The brush roller of a robot vacuum cleaner is driven by a belt and a gear pair in a flat case at its end. This part closes that case and supports the outer ends of two shafts. Origin: roller axis, at the case's rim; z outward.

- Case: its outline is drawn tight round circles of radius 15.8 at (0, 0) and (0, 18) and 13 at (−30, 32); wall 1.6 mm.
- Roller axle: 6 mm, ends at z 3.5, in a bush 6 x 9 x 4 that starts at z −1.
- Idler pin: 2 mm, at (0, 18), ends at z 3.
- Screws of 2.2 mm at (16.9, 9), (−18.9, 8.5) and (−40.1, 42).
- Inside: the roller's gear, radius 13.4, reaches z −0.6; the idler reaches z −0.2.
- Outside: a wall at z 8.5; from y −7 to −4 the edges of the opening in the chassis' floor, at z 5 and at x ±17.
- Tooth force up to 10 N. Hair and dust around it.
- 50,000 a year.

With 10 N at the teeth the plate itself is lightly loaded; what matters is that both shafts stay parallel. An ABS moulding 2 mm thick follows the case's outline, with a round ear at each screw.

The bush is pressed 3 mm deep into a boss 13 mm across, against a shoulder 1 mm thick. The axle ends inside the shoulder, clear of it. The idler's pin slides into a blind hole of 2.04 mm, with a lead-in that finds its tip during assembly. Both bosses stand outward and end at most 4.3 mm above the rim, well short of the wall at 8.5 mm. The bush's boss, 4 mm high, clears the floor's edge by 1 mm, so it can't grow. The plate itself doesn't clear the opening's left side: at y −4 its outline lies at x −17.2, and the floor begins at −17. The case has the same outline, so the chassis must change: with its opening cut to x −18 on that side, 0.8 mm is left. The inner face stays flat, as the idler runs only 0.2 mm below it.

A lip 1.2 mm deep enters the case with 0.12 mm of play. I leave it out round the roller's gear: its inner edge would lie at a radius of 12.8 mm, and the gear reaches 13.4. So it stands only beyond y 16, and ends at x −30. There it stops the cover only upward and to the right, and doesn't locate it. The idler's pin does, and the screws keep the cover from turning about it: the farthest is 47 mm from the pin and has 0.1 mm of play all round, which lets the bush shift by 0.1 × 18 / 47 = 0.04 mm.

The part in OpenSCAD (millimetres):

```openscad
// Drive cover. Here z = 0 lies 12 below the case's rim, so the rim is at z = 12; x and y are from the roller's axis.

$fn = 96;
eps = 0.01;

DRAFT = 0.6;
FAR = 200;

function polar(r, angle, about = [0, 0]) = about + r * [cos(angle), sin(angle)];

CLEAR_S = 2.4;
BOSS_S = 4.8;
THIN = 2;
STAGE = [0.8, 13, 32]; // module, pinion, wheel
CASE_ROOM = 10;
NOSE_R = 13;
CASE_H = THIN + CASE_ROOM;
PIN_D = 2;
LONG_PIN = [-3, 18]; // foot, length
PIN_SEAT = PIN_D + 0.04; // the cover's hole
AXLE_D = 5.96;
// sintered bush, ISO 2795, and the shoulder behind it
BUSH_D = 9;
BUSH_L = 4;
BUSH_LIP = 1;
BELT_PITCH = 2;
BELT_L = 116;
PULLEYS = [12, 36];
PITCH_R = [for (teeth = PULLEYS) teeth * BELT_PITCH / 2 / PI];
BELT_FREE = BELT_L - PI * (PITCH_R[0] + PITCH_R[1]);
BELT_SPAN = (BELT_FREE + sqrt(pow(BELT_FREE, 2) - 8 * pow(PITCH_R[1] - PITCH_R[0], 2))) / 4;
BELT_ANGLE = 155;
IDLER = [0, STAGE[0] * (STAGE[1] + STAGE[2]) / 2];
ROLLER_MOTOR = polar(BELT_SPAN, BELT_ANGLE, IDLER);
DRIVE_R = 15.8;
DRIVE_SCREWS = [[16.9, 9], [-18.9, 8.5], polar(NOSE_R + 1.2, BELT_ANGLE - 20, ROLLER_MOTOR)];
LIP_H = 1.2;

// A round from z0, where it has its size, to z1, toward which its side leans in by the draft.
module pad(d, z0, z1, draft = DRAFT) {
    h = abs(z1 - z0);
    end_r = d / 2 - h * tan(draft);
    translate([0, 0, min(z0, z1)])
        cylinder(h = h, r1 = z1 > z0 ? d / 2 : end_r, r2 = z1 > z0 ? end_r : d / 2);
}

// The drive's outline, a band drawn tight round three circles, as a drafted plate.
module drive_pad(inset, z0, z1, draft = DRAFT) {
    hull()
        for (c = [[[0, 0], DRIVE_R], [IDLER, DRIVE_R], [ROLLER_MOTOR, NOSE_R]])
            translate(c[0])
                pad(2 * (c[1] - inset), z0, z1, draft);
}

module drill(d, z0, z1) {
    translate([0, 0, z0 - eps])
        cylinder(h = z1 - z0 + 2 * eps, d = d);
}

// A hole from z0 up to z1, with a lead-in at z0.
module bore(d, z0, z1, lead_in = 0.3) {
    rotate_extrude()
        polygon([
            [0, z0 - eps],
            [d / 2 + lead_in, z0 - eps],
            [d / 2 + lead_in, z0],
            [d / 2, z0 + lead_in],
            [d / 2, z1],
            [0, z1]
        ]);
}

// A piece of a lip that enters the case.
module cover_lip() {
    intersection() {
        difference() {
            drive_pad(1.6 + 0.12, CASE_H + eps, CASE_H - LIP_H, 5);
            drive_pad(1.6 + 1.4, CASE_H - LIP_H - eps, CASE_H + 2 * eps, 0);
        }
        translate([ROLLER_MOTOR[0], IDLER[1] - 2, CASE_H - LIP_H - 1])
            cube([FAR, FAR, LIP_H + 2]);
    }
}

module drive_cover() {
    difference() {
        union() {
            drive_pad(0, CASE_H, CASE_H + THIN);
            for (place = DRIVE_SCREWS)
                translate(place)
                    pad(BOSS_S + 0.4, CASE_H, CASE_H + THIN);
            pad(BUSH_D + 4, CASE_H, CASE_H + BUSH_L);
            translate(IDLER)
                pad(PIN_D + 3, CASE_H + 1, CASE_H + BUSH_L + 0.3);
            cover_lip();
        }

        // The bush is pressed in from the plate's inner face against a shoulder, and the axle's gear keeps it there.
        bore(BUSH_D - 0.08, CASE_H, CASE_H + BUSH_L - BUSH_LIP);
        drill(AXLE_D + 0.8, CASE_H, CASE_H + BUSH_L);

        // The cover slides over the tip of the idler's pin.
        translate(IDLER)
            bore(PIN_SEAT, CASE_H, LONG_PIN[0] + LONG_PIN[1] + 0.1, 0.5);

        for (place = DRIVE_SCREWS)
            translate(place)
                drill(CLEAR_S, CASE_H, CASE_H + THIN);
    }
}

drive_cover();
```
